Feet and floor edges will scuff the lowest part of the AGV's painted rear cover. We want a protective band there, one on each side of the charging opening, 600 a year in all. The same piece should serve left and right.

Heights are from the floor; x runs rearward from the vehicle's axis. The steel cover starts at 20. A pressure-sensing bumper, 14 thick, begins at 47 and must remain the first thing to touch an obstacle. The band starts at the cover's front seam, x 260 on the flank. It follows the rear corner (R100) and the gently curved tail (R900), and stops at the charging opening, 90 from the centre plane. Dry halls, with regular floor cleaning.

Rubber takes scuffs that would chip paint, and EPDM stands up to wet cleaning. The band is a plain strip cut from 2 mm sheet. Bent round the R100 corner, its surfaces stretch only about 1%, so it needs no moulded shape and is bonded on flat stock.

It is 12 mm high, from the cover's lower edge at 20 up to 32. That leaves 15 mm free below the bumper. At 2 mm thick it stays 12 mm behind the bumper's face, so the bumper still touches first.

The length along the skin is about 300 mm, from the seam to the charging opening. With square ends and no holes, the strip has no left or right hand. Turned over, it fits the other side.

The part in FreeCAD (millimetres):

```python
"""Rear kick band, bent as it lies on the cover. z = 0 is its mid-height, 26 above the floor."""

import FreeCAD as App
import Part
from FreeCAD import Vector
from math import asin, atan2, cos, hypot, pi, sin

BODY_L, BODY_W, END_R, CORNER_R = 814, 624, 900, 100
ROLL_FLAT = 4  # straight between the end's arc and the corner's
SKIN_Z = 20
SEAM_X, SEAM_GAP = 260, 0.6  # the cover's front seam, and the gap in it
KICK_TOP, KICK_T = 32, 2
CHARGE_W = 178
END_ANGLE = asin((BODY_W / 2 - CORNER_R) / hypot(END_R - CORNER_R, ROLL_FLAT)) - atan2(ROLL_FLAT, END_R - CORNER_R)
SIDE_HALF = BODY_L / 2 - END_R * (1 - cos(END_ANGLE)) - ROLL_FLAT * sin(END_ANGLE) - CORNER_R * cos(END_ANGLE)


def on_arc(centre, radius, angle):
    return centre + Vector(cos(angle), sin(angle), 0) * radius


def arc(centre, radius, a0, a1):
    return Part.Arc(*(on_arc(centre, radius, a) for a in (a0, (a0 + a1) / 2, a1))).toShape()


def skin_edges(x, y, out=0):
    """The skin from x on the side, round the corner, to y on the rear end, moved outward by out."""
    corner = Vector(SIDE_HALF, CORNER_R - BODY_W / 2, 0)
    end = Vector(BODY_L / 2 - END_R, 0, 0)
    corner_r, end_r = CORNER_R + out, END_R + out
    return [
        Part.LineSegment(Vector(x, -BODY_W / 2 - out, 0), on_arc(corner, corner_r, -pi / 2)).toShape(),
        arc(corner, corner_r, -pi / 2, -END_ANGLE),
        Part.LineSegment(on_arc(corner, corner_r, -END_ANGLE), on_arc(end, end_r, -END_ANGLE)).toShape(),
        arc(end, end_r, -END_ANGLE, asin(y / END_R)),
    ]


def strip(outer, inner):
    """The section of a sheet that lies between two rows of edges."""
    first, last = [
        Part.LineSegment(outer[i].Vertexes[i].Point, inner[i].Vertexes[i].Point).toShape()
        for i in (0, -1)
    ]
    return Part.Face(Part.Wire(outer + [last] + inner[::-1] + [first]))


span = (SEAM_X + SEAM_GAP / 2, -CHARGE_W / 2 - 1)
t = KICK_T
height = KICK_TOP - SKIN_Z

section = strip(skin_edges(*span, t), skin_edges(*span))
result = section.translated(Vector(0, 0, -height / 2)).extrude(Vector(0, 0, height))
Part.show(result)
```
